Design the nose of a camera drone: it fairs the fuselage down to a moving camera, carries the arming button and comes off for service. From the bottom of the rear joint on the centreline, the fuselage section is 95 mm wide and 93 mm high, with a collar standing 7 mm forward, 2.4 mm inside the outline, but at the top only 3 mm forward from 5 to 19 mm left, behind the button; M2 threads sit in it, in flats 8.6 mm high, 43.5 mm to each side, 3.6 mm ahead and 41.5 mm up; the camera is a 48 mm ball with its lens tip at 27 mm radius, centred 59.5 mm ahead and 33.5 mm up, which yaws 30° each way about an upright axis 8 mm behind its centre and must see straight down; and the button, 8.3 mm across, has its face 12 mm left, 11 mm ahead and 91 mm up, with an M2 post 20 mm farther forward, 84.4 mm up. Air load is about 3 N, in dry weather, and we make 100 a year.

The shape narrows in a double curve to an oblique mouth, and its inside needs seats and a socket. PA12 powder printing makes that without a mould or a parting line.

Three newtons of air load ask little, so the wall is 0.9 mm. Over the collar it is about 2.2 mm at the joint and thins forward to about 1 mm, which leaves 0.2 mm of clearance. At the two M2 screws, pads that face the collar's flats thicken it to about 2.9 mm, enough to sink the heads. The flats stand 43.5 mm out. Pads at the same 43.5 mm would have no clearance, and printed parts may bind there, so the pads stand 43.7 mm out and keep the 0.2 mm.

The mouth is 65 mm wide and 59.5 mm high along its slope. Its lower edge lies 25 mm behind the upper one, so the camera can look straight down. At 30° of yaw the ball's centre moves 8 × sin 30° = 4 mm sideways and its edge stands 28 mm from the middle. The rim's inside is 31 mm out at its widest. At the bottom it stands 10.1 mm up, and the ball's lowest point 9.5 mm. So for service the camera looks ahead, and the nose is drawn 8 mm forward off the collar, lowered 1.4 mm and only then drawn clear.

The button passes an 8.5 mm hole with a collar round it, and its post's screw has a flat 1.5 mm seat. Both lie under a sloping skin. If they ended level beneath it, the collar would join it only over its front third and the seat over its front half, with gaps of up to about 1 mm behind, and each press on the button, 20 mm behind the screw, would pull at the seat's half joint. So both run 1.5 mm higher and end within the skin, which they join all round; the face under the screw's head is cut level, 1.5 mm above the post. Two 2.4 mm holes in the top and two in the left side complete it.

The part in CadQuery (millimetres):

```python
"""Nose cone. X points left, y aft from the rear joint and z up; the bottom of that joint lies at z = 42.5."""

import math
import cadquery as cq

SIDES = (1, -1)  # left, right
GLUE = 0.1
PLAY = 0.3  # round printed pieces
WALL = 0.9  # printed shells
M2_CLEAR = 2.4
PARTING, DRAFT = 96, 3
BILGE = 4.5
JOINT = (47.5, 42.5, 135.5, 5, PARTING)  # half width, belly, top, fullness of the shoulders, widest line
JOINT_SLOPES = (0.08, 0.0682, 0.1489)  # of the skin at the joint: side, belly, top
NOSE = [  # top (y, z), bottom (y, z), half width, fullness above and below, height of the widest line as a fraction
    ((-15, 133), (-8, 43), 46.5, 4.7, 3.9, 0.58), ((-31, 129.5), (-17, 44.5), 45, 3.9, 3, 0.56), ((-48, 123.5), (-27, 46.5), 41, 3.1, 2.7, 0.53),
    ((-59, 114), (-35, 49), 36.5, 2.8, 2.8, 0.55), ((-66.5, 105.5), (-41.5, 51.5), 32.5, 2.7, 3, 0.56)]
COLLAR, COLLAR_INSET = 7, 2.2
NOSE_SCREW_Z, NOSE_FLAT = 84, 43.5
ARM_BUTTON, ARM_BUTTON_D = (12, -11), 8.5
SWITCH_SCREW, SWITCH_SEAT = (ARM_BUTTON[0], -31, 128.4), 1.5  # under its head, and the wall that it clamps
NOSE_HOLES, FLANK_HOLES = [(27, -31), (35, -32.5)], [(-27, 117.5), (-15, 117.5)]  # (x, y) in the top, (y, z) in the left side


def oval(plane, half, above, below, fullness):
    """A rounded-box section about a plane's origin. Both halves lean in from the widest line by the draft."""
    edges, knots, fine = [], 16, 400
    for high, power in zip((above, -below), fullness):
        lean = math.tan(math.radians(DRAFT)) * abs(high)
        turns = [k * math.pi / fine for k in range(fine + 1)]
        rises = [0, *(math.sin(t) ** (2 / power) for t in turns[1:-1]), 0]
        line = [cq.Vector((half - lean * r) * math.copysign(abs(math.cos(t)) ** (2 / power), math.cos(t)), high * r, 0) for t, r in zip(turns, rises)]
        run = [0]
        for a, b in zip(line, line[1:]):
            run.append(run[-1] + (b - a).Length)
        points = [line[0]]
        for k in range(1, knots):
            s = run[-1] * k / knots
            i = sum(r <= s for r in run) - 1
            points.append(line[i] + (line[i + 1] - line[i]) * ((s - run[i]) / (run[i + 1] - run[i])))
        points.append(line[-1])
        ways = [cq.Vector(-lean, way * high, 0).normalized() * (run[-1] / knots) for way in (1, -1)]
        edges.append(cq.Edge.makeSpline(points, tangents=ways, parameters=list(range(knots + 1)), scale=False))
    return cq.Wire.assembleEdges(edges).moved(cq.Location(plane))


def station(inset=0.0):
    """The fuselage's section at the rear joint."""
    half, belly, top, full, mid = JOINT
    side, under, over = (inset * math.hypot(1, slope) for slope in JOINT_SLOPES)
    return oval(cq.Plane((0, 0, mid), (1, 0, 0), (0, -1, 0)), half - side, top - mid - over, mid - belly - under, (full, BILGE))


def nose_body(inset=0.0):
    """The nose cone. Its sections lean forward, more and more, up to the camera's opening."""
    wires = [station(inset)]
    for (top, bottom, half, above, below, widest), thick in zip(NOSE, (1, 1.05, 1.2, 1.3, 1.3)):
        foot = cq.Vector(0, *bottom)
        up = cq.Vector(0, *top) - foot
        ahead = cq.Vector(1, 0, 0).cross(up).normalized()
        origin = foot + up * widest + ahead * (GLUE if inset and top == NOSE[-1][0] else 0)
        plane = cq.Plane(origin, cq.Vector(1, 0, 0), ahead)
        wires.append(oval(plane, half - inset * thick, up.Length * (1 - widest) - inset * thick, up.Length * widest - inset * thick, (above, below)))
    return cq.Workplane(obj=cq.Solid.makeLoft(wires))


def cylinder(radius, height, base):
    """An upright cylinder on the given point."""
    return cq.Workplane("XY", origin=base).circle(radius).extrude(height)


NOSE_SCREW_X, NOSE_SCREW_Y = 46.3, -3.6
BUTTON_Z = 133.7
INTO_SKIN = 1.5  # the button's collar and the screw's seat run so much higher, to join the sloping skin all round

ahead_of_collar = cq.Workplane("XZ", origin=(0, -COLLAR, 0)).rect(200, 400).extrude(100)
nose = nose_body().cut(nose_body(WALL).intersect(ahead_of_collar))

socket = (
    cq.Workplane("XZ")
    .add(station(COLLAR_INSET).moved(cq.Location(cq.Vector(0, 1, 0))))
    .toPending()
    .extrude(COLLAR + 1 + PLAY)
)
flats = (  # pads, 0.2 clear of the collar's flats
    cq.Workplane("XY", origin=(0, 0, NOSE_SCREW_Z))
    .pushPoints([(side * (NOSE_FLAT + 0.2 + 10), 0) for side in SIDES])
    .box(20, 40, 8)
)
nose = nose.cut(socket.cut(flats))

# Collar and seat are trimmed halfway through the skin
inside = nose_body(WALL / 2)
collar = cylinder(ARM_BUTTON_D / 2 + 1.2, 2.6 + INTO_SKIN, (*ARM_BUTTON, BUTTON_Z - 4))
seat = cylinder(3.2, SWITCH_SEAT + INTO_SKIN, (*SWITCH_SCREW[:2], SWITCH_SCREW[2] - SWITCH_SEAT))
nose = nose.union(inside.intersect(collar)).union(inside.intersect(seat))

nose = (
    nose
    .cut(cylinder(ARM_BUTTON_D / 2, 20, (*ARM_BUTTON, BUTTON_Z - 1.4 - 10)))
    .cut(cylinder(2.2, 5, SWITCH_SCREW))
    .cut(cylinder(M2_CLEAR / 2, 10, (*SWITCH_SCREW[:2], SWITCH_SCREW[2] - 5)))
    .cut(cq.Workplane("XY", origin=(0, 0, 130)).pushPoints(NOSE_HOLES).circle(1.2).extrude(12, both=True))
    .cut(cq.Workplane("YZ", origin=(45, 0, 0)).pushPoints(FLANK_HOLES).circle(1.2).extrude(12, both=True))
)

# Countersunk screw hole, drawn as half its section along x
screw = (
    cq.Workplane("XY", origin=(NOSE_SCREW_X, NOSE_SCREW_Y, NOSE_SCREW_Z))
    .polyline([(-5, 0), (-5, M2_CLEAR / 2), (M2_CLEAR / 2 - 2.25, M2_CLEAR / 2), (0, 2.25), (2, 2.25), (2, 0)])
    .close()
    .revolve(360, (0, 0, 0), (1, 0, 0))
)
nose = nose.cut(screw).cut(screw.mirror("YZ"))

result = nose
```
